A small crawler's track frame needs its main side plate, the one that carries the drive motor and hangs the track on the chassis. Positions are x forward and z up from the motor's axis, in mm.

- Motor: pilot 82.55, four M12 screws on a 106.4 circle at 45°.
- Chassis: 12 mm dowels at (350, -12.6) and (436, -12.6); M16 bolt at (405, 37.4); M12 screws at (540, 50.4) and (572, 50.4). Chassis and frame are separate weldments.
- Two road wheels on M12 bolts at (244, -45.6) and (560, -45.6). They must come out downward.
- Idler rails 22 high, from x 710 to 921, centred on z -23 and 39.
- Two ribs, 8 thick and 18 high, back it from the motor to a cross plate at x 164.
- Belt load: 6.4 kN along x, 50 outboard of the piece.
- The belt leaves z -100 to 100, and a radius of 100 behind the motor.
- Wet, gritty service; 40 a year.

The belt load bends this piece by 6.4 kN × 50 mm = 320 N m. I choose 8 mm S355 plate. Ahead of the motor it is about 147 mm high, so alone it would see 204 MPa; with the two ribs it is about 117.

It is laser-cut, which gives the long outline, the window and the slots in one go. The motor's holes are drilled and the rear dowel's hole is reamed to 12.05 after the frame is welded, so welding can't shift them. That rear hole fixes the track's place. The front dowel gets a slot, 15 long and 12.2 high, which takes up differences in pitch between the two weldments but still stops the frame from turning.

The wheel bolts sit in 13.5 mm slots open at the lower edge, so a wheel drops out with its inner bolt only loosened. Round the motor the plate is 152 high with large corner radii, inside the belt. A 120 × 56 window lies behind the dowels. Paint keeps the wet off.

The part in CadQuery (millimetres):

```python
"""Inner plate. x runs forward from the motor's axis and y up from the floor; the motor's axis lies at y = 142.6, so y is the brief's z plus 142.6."""

import math
import cadquery as cq

CLEARANCE = {6: 6.6, 8: 9, 10: 11, 12: 13.5, 16: 17.5}
TRACK_PITCH = 72
LUG_H = 15
BELT_OUT = 13
BELT_IN = 9
SPROCKET_TEETH = 10
SPROCKET_R = SPROCKET_TEETH * TRACK_PITCH / (2 * math.pi)
SPROCKET = (0, LUG_H + BELT_OUT + SPROCKET_R)
INNER_T = 8
FRAME_NOSE = 908
FRAME_LOW = 82
FRAME_TOP = 226
FRAME_NOSE_CORNERS = [(872, FRAME_LOW), (FRAME_NOSE, 116), (FRAME_NOSE, 196), (882, FRAME_TOP)]
WINDOW_R = 16
TIE_BOLT = (405, 180)
DRIFT_HOLES = [(350, 130), (436, 130)]  # the places of the two dowels that locate the frame on the chassis
FRAME_SCREWS = [(540, 193), (572, 193)]
FRAME_DOWEL = (12, 24)
DOWEL_SEAT, DOWEL_SLOT = FRAME_DOWEL[0] + 0.05, (15, 12.2)  # the rear dowel has a reamed hole; the front one's slot takes up what the two weldments differ by
INNER_WINDOW, INNER_WINDOW_SIZE = (265, 172), (120, 56)
MOTOR_TAIL_R, MOTOR_PILOT, MOTOR_SCREWS = 76, 82.55, (106.4 / 2, 45, 360, 4)  # the front flange of a short wheel motor
ROLLER_D = 120
ROLLERS = [(x, LUG_H + BELT_OUT + BELT_IN + ROLLER_D / 2) for x in (244, 560)]


low, top = SPROCKET[1] - MOTOR_TAIL_R, SPROCKET[1] + MOTOR_TAIL_R
plate = (
    cq.Workplane("XY")
    .polyline([(-MOTOR_TAIL_R, low), (60, low), (130, FRAME_LOW), *FRAME_NOSE_CORNERS, (130, FRAME_TOP), (60, top), (-MOTOR_TAIL_R, top)])
    .close()
    .extrude(INNER_T / 2, both=True)
)
plate = plate.edges("|Z").edges("<X").fillet(70)
plate = plate.edges("|Z").edges(cq.selectors.BoxSelector((50, 0, -INNER_T), (140, 300, INNER_T))).fillet(60)
plate = plate.edges("|Z").edges(cq.selectors.BoxSelector((860, 0, -INNER_T), (920, 300, INNER_T))).fillet(5)

window = cq.Workplane("XY", origin=(*INNER_WINDOW, 0)).box(*INNER_WINDOW_SIZE, INNER_T).edges("|Z").fillet(WINDOW_R)
roller_slot = 2 * (ROLLERS[0][1] - FRAME_LOW) + CLEARANCE[12]

result = (
    plate.cut(window)
    .faces(">Z")
    .workplane(origin=(0, 0, 0))
    .pushPoints(FRAME_SCREWS)
    .hole(CLEARANCE[12])
    .pushPoints(DRIFT_HOLES[:1])
    .hole(DOWEL_SEAT)
    .pushPoints(DRIFT_HOLES[1:])
    .slot2D(*DOWEL_SLOT)
    .cutThruAll()
    .pushPoints([(x, FRAME_LOW) for x, _ in ROLLERS])  # open below, so that a wheel drops out with its inner bolt
    .slot2D(roller_slot, CLEARANCE[12], 90)
    .cutThruAll()
    .pushPoints([TIE_BOLT])
    .hole(CLEARANCE[16])
    .center(*SPROCKET)
    .hole(MOTOR_PILOT + 0.35)
    .polarArray(*MOTOR_SCREWS)
    .hole(CLEARANCE[12])
)
```
